Needed: the sliding needle that locks a dividing head's crank to its hole plate. Datum: the plate's outer face, measured outward.

- Plate: 3.2 mm holes, 5 mm deep.
- Sleeve on the crank: 9 mm bore from 13 to 57 mm, then a 6.1 mm hole to 60 mm.
- Travel: 12 mm, ended by the needle meeting the sleeve's inner floor at 57 mm.
- Spring: 8.6 mm outside, 7.2 mm inside, between the needle and that floor, 31 mm long when seated.
- Grip: 6 mm bore from 60 to 73 mm, fixed by a 3 mm cross pin at 65.5 mm.
- Side load on the tip: up to 100 N, from a hand leaning on the crank.
- It drops into holes thousands of times, among oil and fine chips.
- 2,000 a year.

The tip is the part that wears, so the needle is turned from 16MnCr5, case hardened and ground on the tip and guide.

The tip is 3.1 mm in diameter and enters the plate by 3.5 mm, with a 0.4 mm chamfer to find the hole. Its thin length outside the plate is kept to 6 mm. At 100 N the bending stress there is 600/(π × 3.1³/32) = 205 MPa, well within hardened steel.

Above it comes an 8.95 mm guide, 20 mm long. When seated, 7 mm of it stands out of the sleeve toward the plate, which is what keeps the thin part short, and 13 mm is still held in the bore. Its back face carries the spring.

Next, a 7 mm shank passes inside the spring and ends at 45 mm. Its shoulder meets the sleeve's floor after 12 mm. The 5.98 mm stem runs on through the sleeve to the grip, where a 3 mm cross hole takes the pin.

CAD program (OpenSCAD, mm):

```openscad
// Needle. Z points outward; the plate's outer face, from which the brief measures, is at z = 62.

$fn = 96;

RUN = 0.05;
SNUG = 0.02;

HUB_FACE = 57;
PLATE_T = 5;
PLATE_HOLE = 3.2;
PLATE_FACE = HUB_FACE + PLATE_T;
SLEEVE_BORE = 9;
SLEEVE_FLOOR = 119;
GRIP_D = 20;
GRIP_END = 135;
STROKE = 12;
NEEDLE_TIP = PLATE_FACE - 3.5;
NEEDLE_NECK = 68;
NEEDLE_END = 88;
STOP_D = 7;
STEM_D = 6;
ROLL_PIN_D = 3;
ROLL_PIN_Z = 127.5;
NECK_CHAMFER = 2.5;
END_CHAMFER = 0.4;

module needle_body() {
    tip_r = (PLATE_HOLE - 0.1) / 2;
    guide_r = (SLEEVE_BORE - RUN) / 2;
    stop_r = STOP_D / 2;
    stem_r = (STEM_D - SNUG) / 2;
    stop_end = SLEEVE_FLOOR - STROKE;

    rotate_extrude()
        polygon([
            [0, NEEDLE_TIP],
            [tip_r - END_CHAMFER, NEEDLE_TIP],
            [tip_r, NEEDLE_TIP + END_CHAMFER],
            [tip_r, NEEDLE_NECK],
            [guide_r - NECK_CHAMFER, NEEDLE_NECK],
            [guide_r, NEEDLE_NECK + NECK_CHAMFER],
            [guide_r, NEEDLE_END],
            [stop_r, NEEDLE_END],
            [stop_r, stop_end],
            [stem_r, stop_end],
            [stem_r, GRIP_END - END_CHAMFER],
            [stem_r - END_CHAMFER, GRIP_END],
            [0, GRIP_END]
        ]);
}

difference() {
    needle_body();

    // Roll pin hole, across the stem
    translate([0, 0, ROLL_PIN_Z])
        rotate([0, 90, 0])
            cylinder(d = ROLL_PIN_D, h = GRIP_D, center = true);
}
```
